The core of a ten-pole servo rotor is built from these sheets, stacked 42 mm high on a shaft of 14.03 mm with a groove 4 mm wide and 0.9 mm deep. Glued round it are two rows of ten arc magnets, each with an inner radius of 12.95 mm and 33.4 degrees wide; the front row is turned 1.5 degrees one way from the groove and the rear row 1.5 degrees the other way, and these angles must come out right without a fixture. The core is pressed on from the rear, over the brake hub's seat of 12.47 mm, whose last 0.6 mm is a full round with no groove. The core passes 4.5 N m to the shaft at up to 6,000 rpm, and 2.4 million sheets are needed a year.

The two rows are mirror images about the groove, so one sheet can serve both: the rear half of the stack is simply turned over. That saves a second die. The sheets are M270-35A, punched from varnished strip and bonded into two packs.

A tab 0.7 mm high and 3.95 mm wide stands in the shaft's groove. Its play of 0.025 mm each way at 7 mm radius is 0.2 degrees. The 14.00 mm bore is a press fit on the shaft.

The brake hub's seat sets the tab's height, as the tab must clear it on the way in. The tip is 7 - 0.7 = 6.3 mm from the axis and the seat's radius is 6.235 mm, which leaves 0.065 mm. A tab 0.8 mm high would fill the groove better, but its tip would be at 6.2 mm: once the front of a pack is centred on the shaft, the tabs behind it would scrape over the seat's end by 0.035 mm.

Neighbouring magnets leave 2.6 degrees between them, or 0.59 mm at the core's surface. Ten ribs, 0.5 mm wide and 0.5 mm high, fill that space and set each magnet's angle while the glue cures. They also back the glue: at peak torque each magnet pushes sideways with 4.5 / 0.01295 / 20 = 17 N.

CAD program (CadQuery, mm):

```python
"""Rotor lamination. Its poles stand half the skew off the tab, so the second row is the same piece turned over."""

import cadquery as cq

SHEET = 0.35
SHEET_R = 0.2
POLES, SKEW = 10, 3
CORE_BORE, CORE_D, RIB_W, RIB_H = 14, 25.9, 0.5, 0.5
TAB_W, TAB_H, TAB_PLAY = 4, 0.7, 0.1  # each lamination's tab stands in a groove of the shaft, and clears the brake hub's seat on the way in

rib = (
    cq.Workplane("XY")
    .box(2 * RIB_H, RIB_W, SHEET, centered=(True, True, False))
    .edges("|Z")
    .fillet(SHEET_R)
)
tab = (
    cq.Workplane("XY")
    .box(2 * TAB_H, TAB_W - TAB_PLAY / 2, SHEET, centered=(True, True, False))
    .edges("|Z")
    .fillet(SHEET_R)
    .translate((CORE_BORE / 2, 0, 0))
)

lamination = (
    cq.Workplane("XY")
    .circle(CORE_D / 2)
    .circle(CORE_BORE / 2)
    .extrude(SHEET)
    .polarArray(CORE_D / 2, 180 / POLES - SKEW / 2, 360, POLES)
    .eachpoint(lambda loc: rib.val().moved(loc), combine=True)
    .union(tab)
)

result = lamination
```
